- Fixed foot of a floor-mounted robot arm. Datum: the floor and the vertical turning axis.
- Four M16 floor anchors, positions free. The whole robot, up to 170 kg, is lifted by this part.
- A reducer's fixed face, 160 mm across, stands 108 mm up. It has twelve M10 threads on a 128 mm circle, reached from below. On that circle, at the rear, it has an 8 mm hole for a locating pin. Its 8 mm grease inlet lies 47 mm from the axis, 60 degrees counterclockwise from the rear as seen from above.
- A cable tube enters from below: 52 mm pilot, 80 mm flange, four M5 on 66 mm.
- A floor cover, 316 mm across, closes the underside with eight M5 on a 302 mm circle; with its gasket and screw heads it is 7 mm deep. A cable clip takes one M6 below the reducer, 80 mm from the axis, and an earth lead one M5 above the stop block.
- Turning parts overhead: 181 mm across above 116 mm, 224 mm across above 130 mm, 280 mm across above 166 mm. A 302 mm ring has its underside at 224 mm, with a dust seal squeezed to 2.5 mm beneath it.
- At the rear, a 166 x 187 mm socket panel, and a removable stop block on two M10 screws 76 mm apart, 122 mm up, on a face 158 mm behind the axis.
- Loads: 915 N m about the axis, 1157 N m tipping, 17 kN on the stop.
- Indoors, dusty. 300 a year.

The base must join the reducer to the floor, enclose the cables and leave a way to the stop. A cored sand casting in ductile iron does this in one piece, and 300 a year repays its pattern.

A drum 304 mm across at the top, bored 286 mm, clears the turning parts by 3 mm. Its wall is at least 9 mm. Tipping puts only about 3 MPa in it at the cable window, so casting sets that thickness, not strength. A 14 mm deck thickens to a 26 mm hub under the reducer, where a 4 mm deep recess centres it. Each of the twelve screws sees 915 / (12 x 0.064) = 1.2 kN of shear.

The foot is 338 mm square and 18 mm thick. Shallow relief leaves four corner pads, so a high spot mid-floor can't rock it. Each corner has an 18 mm anchor hole and an M10 thread for a lifting eye.

The rear box has walls of about 6.5 to 10 mm and a thicker rim for the panel's screws. One window passes cables, another the stop.

CAD program (FreeCAD, mm):

```python
"""Base."""

import math
import FreeCAD as App
import Part
from FreeCAD import Vector

DRAFT, STOCK, LEAD = 1.1, 2.5, 0.5  # degrees; machining stock; lead-in chamfer
PILOT_PLAY = 0.04
PRESS = 0.03
TOOLING_HOLE = 6.6
DRILL_POINT = 140
TWIST_DRILL_POINT = 118
PITCH = {5: 0.8, 6: 1, 10: 1.5}
CLEARANCE = {10: 11}
FELT_SET = 2.5
O_RING_LEAD = (1.6, 30)
PORT, PORT_PLUG = 8, 8  # the grease riser's diameter; the port plug's length
GREASE_WAY = 5
DIAMOND_SHANK = (6, 6)
ZERO_NOTCH = (3.175, 3)  # width and depth; the pair across each axis is in line as the robot stands
FOOT, FOOT_CORNER, FOOT_HEIGHT, FOOT_EDGE = 338, 38, 18, 4
FOOT_RELIEF, FOOT_RELIEF_WIDTH = 2, 110
ANCHOR, ANCHOR_FAR, ANCHOR_NEAR = 18, 151, 115  # for M16 anchors
LIFTING_THREAD, LIFTING_MOUTH = 10, 3  # one hole of each corner takes a DIN 580 M10 eye, shank 17, collar 25, for 170 kg at 45 degrees
DRUM, DRUM_BORE, DRUM_FILLET = 304, 286, 9
BOX_REAR, BOX_WIDTH, BOX_TOP, BOX_WALL, BOX_RIM = 250, 176, 205, 7, 17
FLOOR_RECESS, FLOOR_CIRCLE = (318, 8), 302  # for the cover underneath
DECK, DECK_HUB, DECK_HUB_Z = (92, 106), 176, (86, 112)
CABLE_WINDOW = (110, 26, 84)  # from the box to under the deck: width, sill, lintel
J1_FACE = 108  # where the reducer's carrier stands
STOP_TOP = 135
STOP_WINDOW, STOP_SEAT, STOP_SEAT_X = (56, 108, 197), (110, 98, 160), 158  # each a width, a foot and a top; the seat is a flat of the core
HOLDER_BAR = (101.6, 25.4)
HOLDER_SCREWS = 76
EARTH_AT = (-41, 150)  # the base's earth screw, on the stop's seat
J1_INLET_ANGLE, J1_INLET_RADIUS, J1_PORT, J1_INLET_RIB = 60, 47, 10, 20  # grease goes in at the drum's far side, along a rib of the deck, and up through the carrier
BASE_CLIP_ANGLE = 30
BASE_CLIP_RADIUS = 80
TUBE_PILOT = 52
TUBE_CIRCLE = 66
TURRET_BOTTOM = 224
J1_OUTPUT, J1_OUTPUT_CIRCLE = 160, 128  # the reducer's carrier, and the circle of its screws

X, Y, Z = Vector(1, 0, 0), Vector(0, 1, 0), Vector(0, 0, 1)


def every(count, first=0):
    return tuple(first + 360 * k / count for k in range(count))


def polar(radius, angle):
    return radius * math.cos(math.radians(angle)), radius * math.sin(math.radians(angle))


def lean(depth, draft=DRAFT):
    """What the draft takes off a wall of that depth."""
    return abs(depth) * math.tan(math.radians(draft))


FOOT_PARTING = FOOT_HEIGHT - FOOT_EDGE
DRUM_TOP = TURRET_BOTTOM - FELT_SET
PANEL_Z = (FOOT_PARTING + BOX_TOP) / 2


def ring(circle, angles, level=0):
    """Points on a circle about z."""
    return [Vector(*polar(circle / 2, a), level) for a in angles]


def four(size, centre=(0, 0)):
    return tuple((centre[0] + a * size[0] / 2, centre[1] + b * size[1] / 2) for a, b in ((-1, -1), (1, -1), (1, 1), (-1, 1)))


def outline(corners, across=X, up=Y):
    """A closed wire through corners (x, y) or (x, y, radius)."""
    points, ends = [across * c[0] + up * c[1] for c in corners], []
    for k, (corner, point) in enumerate(zip(corners, points)):
        radius = corner[2] if len(corner) > 2 else 0
        if not radius:
            ends.append((point,))
            continue
        back = (points[k - 1] - point).normalize()
        on = (points[(k + 1) % len(points)] - point).normalize()
        half = back.getAngle(on) / 2
        reach = radius / math.tan(half)
        middle = point + (back + on).normalize() * (radius / math.sin(half) - radius)
        ends.append((point + back * reach, middle, point + on * reach))
    edges = []
    for here, then in zip(ends, ends[1:] + ends[:1]):
        if len(here) == 3:
            edges.append(Part.Arc(*here).toShape())
        if (then[0] - here[-1]).Length > 1e-4:
            edges.append(Part.LineSegment(here[-1], then[0]).toShape())
    return Part.Wire(edges)


def rounded_box(size, radius, centre=(0, 0), across=X, up=Y):
    return outline([(*corner, radius) for corner in four(size, centre)], across, up)


def drafted_foot(length):
    """The foot's plan drawn from the parting by length, leaning in by the draft."""
    near = rounded_box((FOOT, FOOT), FOOT_CORNER)
    side = FOOT - 2 * lean(length)
    far = rounded_box((side, side), FOOT_CORNER - lean(length))
    return Part.makeLoft([near.translated(Z * FOOT_PARTING), far.translated(Z * (FOOT_PARTING + length))], True, True)


def along_x(wire, start, end):
    """A prism along x from a wire in the plane YZ."""
    return Part.Face(wire.translated(X * start)).extrude(X * (end - start))


def rear_view(width, foot, top, corner):
    return rounded_box((width, top - foot), corner, (0, (foot + top) / 2), Y, Z)


def spin(profile):
    """Revolves corners (radius, z) or (radius, z, rounding) about z."""
    return Part.Face(outline(profile, X, Z)).revolve(Vector(0, 0, 0), Z, 360)


def holes(points, way, d, depth, kind="drill", point=DRILL_POINT):
    """Drilled, tapped or reamed holes; depth is that of the full size."""
    drill, drilled = d, depth
    if kind == "tap":
        drill, drilled = round(d - PITCH[d] + 0.01, 1), depth + 2 * PITCH[d]
    elif kind == "ream":
        drill, drilled = round(d) - 0.2, depth + 1.5
    tip = drilled + drill / 2 / math.tan(math.radians(point / 2))
    under = [(drill / 2, depth), (drill / 2, drilled)] if kind != "drill" else []
    cutter = spin([(0, 0), (d / 2, 0), (d / 2, depth), *under, (0, tip)])
    return [cutter.transformed(App.Placement(p, App.Rotation(Z, way)).toMatrix()) for p in points]


ANCHORS = [[Vector(*p, 0) for p in four(size)] for size in ((2 * ANCHOR_FAR, 2 * ANCHOR_NEAR), (2 * ANCHOR_NEAR, 2 * ANCHOR_FAR))]
J1_INLET_Z = sum(DECK) / 2
J1_INLET_MOUTH = DRUM / 2 + lean(DRUM_TOP - J1_INLET_Z)
J1_INLET_AT = Vector(*polar(J1_INLET_MOUTH, J1_INLET_ANGLE), J1_INLET_Z)
J1_INLET_WAY = Vector(*polar(-1, J1_INLET_ANGLE), 0)
PANEL = (BOX_WIDTH - 10, BOX_TOP - FOOT_PARTING - 4)
PANEL_SCREWS = (*four((PANEL[0] - 13, PANEL[1] - 13)), *four((PANEL[0] - 13, 0))[:2], *four((0, PANEL[1] - 13))[1:3])


def connection_box():
    half = BOX_WIDTH / 2
    top = half - lean(BOX_TOP - FOOT_PARTING)
    section = outline([(-half, FOOT_PARTING), (half, FOOT_PARTING), (top, BOX_TOP, 4), (-top, BOX_TOP, 4)], Y, Z)
    return along_x(section, DRUM_BORE / 4, BOX_REAR)


def base_skin():
    root = DRUM / 2 + lean(DRUM_TOP - FOOT_HEIGHT)
    drum = Part.makeCone(root, DRUM / 2, DRUM_TOP + STOCK - FOOT_PARTING, Z * FOOT_PARTING)
    drum.rotate(Vector(0, 0, 0), Z, 90)
    skin = drum.fuse(connection_box()).removeSplitter()

    # where the box meets the drum
    meeting = [e for e in skin.Edges
               if FOOT_HEIGHT < e.CenterOfMass.z < BOX_TOP + 1
               and e.BoundBox.XMin > DRUM_BORE / 4 and e.BoundBox.XMax < FOOT / 2]
    skin = skin.makeFillet(3, meeting)

    edge = drafted_foot(FOOT_EDGE)
    edge = edge.makeFillet(FOOT_EDGE - 0.5, [e for e in edge.Edges if e.BoundBox.ZMin > FOOT_HEIGHT - 0.1])
    skin = skin.fuse(edge).removeSplitter()
    skin = skin.fuse(drafted_foot(-FOOT_PARTING)).removeSplitter()

    low = FOOT_RELIEF_WIDTH / 2 + 1
    high = low - lean(STOCK + FOOT_RELIEF, 10)
    relief = along_x(outline([(-low, -STOCK), (low, -STOCK), (high, FOOT_RELIEF), (-high, FOOT_RELIEF)], Y, Z), -FOOT / 2 - 10, FOOT / 2 + 10)
    for turn in (0, 90):
        skin = skin.cut(relief.rotated(Vector(0, 0, 0), Z, turn))

    fillet = spin([(0, FOOT_PARTING), (root + DRUM_FILLET, FOOT_PARTING), (root + DRUM_FILLET, FOOT_HEIGHT),
                   (root - 0.1, FOOT_HEIGHT, DRUM_FILLET - 0.5), (root - 0.6, 2 * FOOT_HEIGHT), (0, 2 * FOOT_HEIGHT)])
    return skin.fuse(fillet).removeSplitter()


def base_room():
    """Under the deck, over the deck and inside the box, with the windows for the cables and the stop."""
    bore, hub, tube = DRUM_BORE / 2, DECK_HUB / 2, TUBE_PILOT / 2
    recess, pilot, rim = FLOOR_RECESS[0] / 2, (J1_OUTPUT + PILOT_PLAY) / 2, DRUM / 2 + 2
    low, high = DECK_HUB_Z

    box = along_x(rear_view(BOX_WIDTH - 2 * BOX_WALL - 6, FOOT_PARTING + BOX_WALL, BOX_TOP - BOX_WALL, 8), 0, BOX_REAR - 15)
    box = box.fuse(along_x(rear_view(BOX_WIDTH - 2 * BOX_RIM - 6, FOOT_PARTING + BOX_RIM, BOX_TOP - BOX_RIM, 8), 0, BOX_REAR))
    box = box.cut(Part.makeCylinder(DRUM / 2 + 1, DRUM_TOP))
    box = box.cut(along_x(rear_view(*STOP_SEAT, 6), 0, STOP_SEAT_X))

    room = spin([
        # floor cover recess
        (0, -STOCK), (recess, -STOCK), (recess, FLOOR_RECESS[1]), (bore, FLOOR_RECESS[1]),
        # deck underside
        (bore, DECK[0], 6), (hub, DECK[0], 3), (hub, low),
        # tube pilot
        (tube + lean(*O_RING_LEAD), low), (tube, low + O_RING_LEAD[0]), (tube, J1_FACE),
        # carrier pilot
        (pilot, J1_FACE), (pilot, high - LEAD), (pilot + LEAD, high),
        # deck top
        (hub, high), (hub, DECK[1], 2), (bore, DECK[1], 6),
        # drum rim
        (bore, DRUM_TOP), (rim, DRUM_TOP), (rim, DRUM_TOP + STOCK + 1), (0, DRUM_TOP + STOCK + 1),
    ])
    room = room.cut(Part.makeCylinder(J1_INLET_RIB / 2, J1_INLET_MOUTH - hub + 5, J1_INLET_AT, J1_INLET_WAY))
    windows = [along_x(rear_view(*window, corner), hub + 10, bore + 25) for window, corner in ((CABLE_WINDOW, 15), (STOP_WINDOW, 3))]
    return [room, box, *windows]


base = base_skin()
for space in base_room():
    base = base.cut(space)
base = base.removeSplitter()

cutters = []
# drain and tooling holes
cutters += holes(ring(DRUM_BORE - 50, every(4, 45), DECK[1]), -Z, TOOLING_HOLE, DECK[1] - DECK[0] + 1)
# anchor holes
cutters += holes(ANCHORS[0], Z, ANCHOR, FOOT_HEIGHT + 1)
# lifting eyes, and their threads' mouths
cutters += holes(ANCHORS[1], Z, LIFTING_THREAD, FOOT_HEIGHT + 1, "tap")
cutters += [Part.makeCylinder(ANCHOR / 2, LIFTING_MOUTH + 1, p + Z * (FOOT_HEIGHT - LIFTING_MOUTH)) for p in ANCHORS[1]]
# carrier screws
cutters += holes(ring(J1_OUTPUT_CIRCLE, every(12, 15), DECK_HUB_Z[0]), Z, CLEARANCE[10], DECK_HUB_Z[1] - DECK_HUB_Z[0] + 1)
# tube screws
cutters += holes(ring(TUBE_CIRCLE, every(4, 45), DECK_HUB_Z[0]), Z, 5, 12, "tap")
# floor cover screws
cutters += holes(ring(FLOOR_CIRCLE, every(8, 22.5), FLOOR_RECESS[1]), Z, 5, 10, "tap")
# harness clip
cutters += holes(ring(2 * BASE_CLIP_RADIUS, (BASE_CLIP_ANGLE,), DECK_HUB_Z[0]), Z, 6, 12, "tap")
# zero mark
notch = rounded_box((6, ZERO_NOTCH[0]), ZERO_NOTCH[0] / 2).translated(Vector(-DRUM / 2, 0, DRUM_TOP))
cutters.append(Part.Face(notch).extrude(-Z * ZERO_NOTCH[1]))
# dowel
cutters += holes(ring(J1_OUTPUT_CIRCLE, (0,), J1_FACE), -Z, DIAMOND_SHANK[0] - PRESS, DIAMOND_SHANK[1] + 1, "ream")
# panel screws
cutters += holes([Vector(BOX_REAR, y, PANEL_Z + z) for y, z in PANEL_SCREWS], -X, 5, 10, "tap")
# holder screws
cutters += holes([Vector(STOP_SEAT_X, y, STOP_TOP - HOLDER_BAR[1] / 2) for y in (-HOLDER_SCREWS / 2, HOLDER_SCREWS / 2)], -X, 10, 25, "tap")
# earth screw
cutters += holes([Vector(STOP_SEAT_X, *EARTH_AT)], -X, 5, 11, "tap")
# grease port, and the way behind it
cutters.append(Part.makeCylinder(J1_PORT / 2, PORT_PLUG + 2, J1_INLET_AT - J1_INLET_WAY, J1_INLET_WAY))
cutters += holes([J1_INLET_AT], J1_INLET_WAY, J1_PORT - 1, J1_INLET_MOUTH - J1_INLET_RADIUS - 3, point=TWIST_DRILL_POINT)
cutters += holes(ring(2 * J1_INLET_RADIUS, (J1_INLET_ANGLE,), J1_FACE), -Z, PORT, J1_FACE - J1_INLET_Z + GREASE_WAY / 2)

for cutter in cutters:
    base = base.cut(cutter)

result = base.removeSplitter()
Part.show(result)
```
